We need a round serving tray for a robot that carries food to tables, 4,500 a year. It stays on the robot; a loose rubber mat, 400 mm across and 2.8 mm thick, lies in it and is taken out for washing. Its three tongues, 48 mm wide and evenly spaced, reach 205 mm from the centre.

Datum is the tray's centre. It stands on four supports at ±95 mm across and ±90 mm along. Some are 9 mm steel sleeves flush in a flat cover, others flats of 10 × 20 mm on round bars; each has an M6 thread. The supports' tops lie 23 mm below the tray's upper edge. Beside them, under the tray, a lip and two pads on the cover stand 2 mm higher, and the bars' backs 1.5 mm higher. Rubber bumpers on the bars' rear ends, 158 to 166 mm behind the tray's centre, stand 3.5 mm higher.

At the front a column cover begins 206 mm from the centre. Elsewhere stay within 208 mm.

It carries 10 kg of dishes, some of them hot, anywhere on its surface. Bowls must not slide off when the robot brakes. Staff must be able to get a finger under the mat's edge.

The room allows 410 mm across, which leaves 1 mm to the column. Injection moulding suits 4,500 a year and gives floor, rim and feet in one piece. PC-ABS is tougher than plain ABS and stands the heat of dishes better.

The floor is 3 mm thick and lies 14 mm below the edge, so the rim still stands 11 mm above the mat. Twelve radial ribs and three rings, 3 mm deep, stiffen it from below, mainly for loads near the edge, which lies up to 115 mm outside the lines between the feet. Ribs and rings end 3 mm above the supports' tops, and none lies over a bumper.

Four feet reach down 23 mm to the supports. Each has a well for the screw's head and an 8.92 mm hole for a pressed-in steel sleeve. The sleeve takes the screw's clamping force, under which the plastic would creep.

Three gaps of about 54 mm in the rim take tongues on the mat. Under each tongue floor and rim are cut away right through, 24 mm wide and 12 mm inwards from the edge, so that a finger can push the tongue up. A mere dip of 2 mm in the floor would let in a fingernail, but not a finger. Under the lowest tray's cuts the cover lies lower, and leaves at least 23 mm below the tongue. A spill can leave through these gaps.

The model, in CadQuery:

```python
"""Tray. The top of its rim is Z = 0, and its front is -Y."""

import math
import cadquery as cq

SIDES = (1, -1)  # left, right


def grid(x, y, across, along):
    """Four places at the corners of a rectangle about (x, y)."""
    return [(x + i * across / 2, y + j * along / 2) for j in SIDES for i in SIDES]


WALL = 3
TRAY_D = 410
TRAY_H = 20
TRAY_DEPTH, TRAY_FOOT, RIM_T, NOTCH_W, NOTCH_ANGLES = 14, 23, 3.5, 54, (60, 180, 300)
FINGER_CUT = (24, 12, 5)  # width, length inwards from the edge, corner radius
ARM_X = 95
TRAY_SCREW_Y = 90
TRAY_SCREWS = grid(0, 0, 2 * ARM_X, 2 * TRAY_SCREW_Y)
SLEEVE_D = 9
SLEEVE_L = 4


def tan(degrees):
    return math.tan(math.radians(degrees))


def pegs(places, d, z0, z1, draft):
    """Drafted bosses, d across at z0 and narrowing towards z1; a negative draft widens them."""
    cone = cq.Solid.makeCone(d / 2, d / 2 - (z1 - z0) * tan(draft), z1 - z0, cq.Vector(0, 0, z0))
    return cq.Workplane("XY").pushPoints(places).eachpoint(lambda loc: cone.moved(loc))


def turn(body, angle):
    return body.rotate((0, 0, 0), (0, 0, 1), angle)


def tray_notches():
    """Three gaps in the rim, one at the rear, for the mat's tongues; a cut right through under each tongue lets in a finger."""
    (width, length, corner), r = FINGER_CUT, TRAY_D / 2
    low, high = NOTCH_W / 2 - 1, NOTCH_W / 2 + 1
    gap_outline = (
        cq.Sketch()
        .polygon([(low, -TRAY_DEPTH), (high, 2), (-high, 2), (-low, -TRAY_DEPTH), (low, -TRAY_DEPTH)])
        .vertices("<Y")
        .fillet(1)
    )
    gap = cq.Workplane("XZ", origin=(0, 15 - r, 0)).placeSketch(gap_outline).extrude(20)
    finger_outline = (
        cq.Sketch()
        .push([(0, (length - 10) / 2 - r)])
        .rect(width, length + 10)
        .reset()
        .vertices(">Y")
        .fillet(corner)
    )
    finger = (
        cq.Workplane("XY", origin=(0, 0, 1 - TRAY_DEPTH))
        .placeSketch(finger_outline)
        .extrude(TRAY_DEPTH - TRAY_H - 2, taper=1)
    )
    return [turn(cut, angle) for angle in NOTCH_ANGLES for cut in (gap, finger)]


r, under = TRAY_D / 2, -TRAY_DEPTH - WALL

profile = (
    cq.Sketch()
    .polygon([
        (0, -TRAY_DEPTH),
        (r - RIM_T - 0.8, -TRAY_DEPTH),
        (r - RIM_T - 0.3, 0),
        (r - 0.5, 0),
        (r, -TRAY_H),
        (r - WALL, -TRAY_H),
        (r - WALL - 0.2, under),
        (0, under),
        (0, -TRAY_DEPTH),
    ])
    .vertices(">Y")
    .fillet(1.2)
    .reset()
    .vertices(cq.selectors.NearestToPointSelector((r - RIM_T - 0.8, -TRAY_DEPTH, 0)))
    .fillet(0.5)
)
tray = cq.Workplane("XZ").placeSketch(profile).revolve(360, (0, 0, 0), (0, 1, 0))

for notch in tray_notches():
    tray = tray.cut(notch)

# ribs
rib = (
    cq.Workplane("XZ", origin=(0, -50, 0))
    .polyline([(0.8, -TRAY_H), (1, under + 1), (-1, under + 1), (-0.8, -TRAY_H)])
    .close()
    .extrude(r - 52)
)
for k in range(12):
    tray = tray.union(turn(rib, 15 + 30 * k))
for ring in (50, 105, 160):
    tray = tray.union(
        cq.Workplane("XZ")
        .polyline([(ring - 1, under + 1), (ring - 0.8, -TRAY_H), (ring + 0.8, -TRAY_H), (ring + 1, under + 1)])
        .close()
        .revolve(360, (0, 0, 0), (0, 1, 0))
    )

tray = tray.union(pegs(TRAY_SCREWS, 17, -TRAY_FOOT, under + 1, -2))  # feet
tray = tray.cut(pegs(TRAY_SCREWS, 12, SLEEVE_L - TRAY_FOOT, -TRAY_DEPTH + 1, -2))
tray = tray.cut(
    cq.Workplane("XY", origin=(0, 0, -30)).pushPoints(TRAY_SCREWS).circle((SLEEVE_D - 0.08) / 2).extrude(50)
)

result = tray
```
